- Joins one core of the supply cable, 1.5 to 10 mm² copper, to a 2.2 mm ferrule on the resistor's internal leads.
- Carries 3.3 A RMS, with pulses of 41 A, at about 70 °C.
- Sits in a ceramic pocket 9.6 mm wide and 13.6 mm high, 32.5 mm deep. Datum: pocket floor and the midpoint between the screws.
- Conductors enter from opposite ends, on an axis 4.5 mm above the floor. The cable's funnel narrows to 5.5 mm.
- Two M4 screws, 12 mm long, come down through wells at 5.5 mm either side of the midpoint. Each clamps one conductor.
- At the cable end a guard of 5.5 x 0.3 mm strip clips over the mouth and lies under the screw; it reaches 12 mm in.
- 6,000 a year.

The largest conductor sets the size; the current needs far less metal. A 6 mm square bore takes 10 mm² strands with the guard in place. Its flat floor and roof also suit the flat guard, which a round bore would not.

The insert is sawn from flat brass bar, 9 x 13 mm, in 24 mm lengths. C360 drills, taps and broaches cleanly, and nickel plating keeps the contact faces from tarnishing in the warmth.

The bore lies low in the section. This leaves 1.5 mm of floor and sides, but 5.5 mm of roof, which gives each M4 screw nearly eight turns of thread. The screws are 11 mm apart, so cable and ferrule are clamped separately.

Both mouths are countersunk to 7.5 mm, so that strands and ferrule don't catch on the edge. The bar fits its pocket with 0.6 mm of play. In width this is enough for the scatter of fired ceramic. In height the guard's clip takes 0.4 mm of it and leaves 0.2 mm, while a scatter of 2% is 0.27 mm, so the pocket must be held to at least 13.4 mm after firing.

The model, in CadQuery:

```python
"""Terminal insert."""

import cadquery as cq

SIDES = (-1, 1)
M4 = 4
INSERT_W, INSERT_H, INSERT_L, INSERT_BORE, INSERT_MOUTH, INSERT_AXIS, CLAMP_Y = 9, 13, 24, 6, 7.5, 4.5, 5.5  # a square bore

body = (
    cq.Workplane("XZ")
    .moveTo(0, INSERT_H / 2)
    .rect(INSERT_W, INSERT_H)
    .moveTo(0, INSERT_AXIS)
    .rect(INSERT_BORE, INSERT_BORE)
    .extrude(INSERT_L / 2, both=True)
)
for end in ("<Y", ">Y"):
    body = (
        body.faces(end)
        .workplane(origin=(0, 0, INSERT_AXIS))
        .cskHole(INSERT_BORE / 2, INSERT_MOUTH, 90, depth=INSERT_L / 2)
    )
body = (
    body.faces(">Z")
    .workplane(origin=(0, 0, 0))
    .pushPoints([(0, s * CLAMP_Y) for s in SIDES])
    .hole(M4, INSERT_H - INSERT_AXIS)
)

result = body
```
